Solder wire is drawn from a spool beside the head of a soldering robot. The spool turns on a level spindle, which is the piece to design.

- Spools: bore 11 to 15 mm, up to 80 mm wide, up to 1 kg.
- It stands out from an upright plate 5 mm thick, with a 4.5 mm hole on the spindle's axis; an M4 screw comes through from behind.
- A bracket 33 mm under the axis stands 16 mm out from the plate. Larger spools must hang in front of it.
- The spool is kept on by a knurled M4 screw with a 16 mm head and 8 mm of thread, and is changed without tools.
- The wire pulls it round in short jerks, all day.
- 200 a year.

The spool's bore rubs on this spindle all day, so I want a smooth surface that needs no coat. Bright bar in stainless 303 has that as bought, and it cuts and taps well. A 10 mm bar is sawn to length; each end is then faced, chamfered and tapped in a collet, and the running surface is left alone.

The length is 100 mm: 16 to pass the bracket, 80 for the widest spool, and 4 so that it turns freely. Ten millimetres in diameter leaves 1 mm in the smallest bore.

Strength isn't critical. One kilogram in the middle of the widest spool hangs 60 mm out, which gives 0.6 N m and about 6 MPa in the bar. The M4 screw holds the end face against the plate with far more than that moment can lift.

Both ends have the same M4 thread. The outer end has the larger chamfer, 1 mm, which guides the spool on.

CAD program (CadQuery, mm):

```python
"""Spool spindle, drawn upright: the end on the plate is at z = 0, the outer end on top."""

import cadquery as cq

PITCH = 0.7
SPINDLE_L = 100
SPINDLE = [(0, 0), (4.5, 0), (5, 0.5), (5, SPINDLE_L - 1), (4, SPINDLE_L), (0, SPINDLE_L)]


def tapped(part, side, m, depth):
    part = part.faces(side).workplane(origin=(0, 0, 0)).hole(m, depth)
    return part.faces(side).workplane(origin=(0, 0, 0)).hole(m - PITCH, depth + 2 * PITCH)


part = cq.Workplane("XZ").polyline(SPINDLE).close().revolve(360, (0, 0, 0), (0, 1, 0))
part = tapped(part, "<Z", 4, 10)
part = tapped(part, ">Z", 4, 10)

result = part
```
